A fly reel's plastic knob spins on a brass post and is kept there by this part, which must never clamp it. From the post's end face, the post has an M2.5 thread 6.5 mm deep and is 4.4 mm across; the knob's bore is 4.5 mm and opens 0.3 mm below that face into a 5.5 mm recess, which ends 2 mm above the face at the knob's tip, where the palm may rub. It must hold when the spool is pulled off by its knob with 30 N, come out with a plain screwdriver, and stand rain; one goes on each of 300 reels a year.

The screw should tighten on the post and only overlap the knob. Its head is 5.2 mm across, so it reaches 0.35 mm past the knob's bore on each side and still turns freely in the recess. On that ring the pull makes 30 / 5.3 = 5.7 MPa, which a plastic knob can carry.

The head is 2 mm high, level with the knob's tip, with a crown of 0.4 mm that keeps its rim below the palm. The slot is 0.6 mm wide, a stock saw's width, and 1.1 mm deep. Its edges reach the level of the tip, where the palm may rub, so they must be deburred.

Below the head, a 1 mm relief turned to 1.9 mm lets the head seat flat. The M2.5 thread ends 5.5 mm down, 1 mm short of the tapped depth, so it cannot bottom. The knob rubs the head as it spins, and one way of turning unscrews it, so the screw is tightened to 0.15 N m with a little low-strength thread-locking adhesive in the post's thread, kept off the plastic. A plain screwdriver still frees it. C360 brass turns and threads cleanly and does not rust.

CAD program (FreeCAD, mm):

```python
"""Knob screw."""

import FreeCAD as App
import Part
from FreeCAD import Vector

BREAK = 0.3
KNOB_HEAD_D, KNOB_HEAD_H, KNOB_CROWN = 5.2, 2, 0.4
SLIT_W, SLIT_DEPTH = 0.6, 1.1
SCREW_D = 2.5
SCREW_L = 5.5
RELIEF_D = 1.9
RELIEF_W = 1


def dome(d, height, land):
    """A domed head on z = 0, with a cylindrical land at its rim."""
    crown = height - land
    radius = ((d / 2) ** 2 + crown**2) / (2 * crown)
    ball = Part.makeSphere(radius, Vector(0, 0, height - radius))
    return Part.makeCylinder(d / 2, height).common(ball)


def screw_thread():
    """The M2.5 end of a screw below z = 0, with its relief and its point."""
    thread = Part.makeCylinder(SCREW_D / 2, SCREW_L - RELIEF_W, Vector(0, 0, -SCREW_L))
    end_edge = min(thread.Edges, key=lambda e: e.CenterOfMass.z)
    thread = thread.makeChamfer(BREAK, [end_edge])
    relief = Part.makeCylinder(RELIEF_D / 2, RELIEF_W, Vector(0, 0, -RELIEF_W))
    return thread.fuse(relief)


slit = Part.makeBox(
    2 * KNOB_HEAD_D,
    SLIT_W,
    SLIT_DEPTH,
    Vector(-KNOB_HEAD_D, -SLIT_W / 2, KNOB_HEAD_H - SLIT_DEPTH),
)

result = (
    screw_thread()
    .fuse(dome(KNOB_HEAD_D, KNOB_HEAD_H, KNOB_HEAD_H - KNOB_CROWN))
    .cut(slit)
    .removeSplitter()
)
Part.show(result)
```
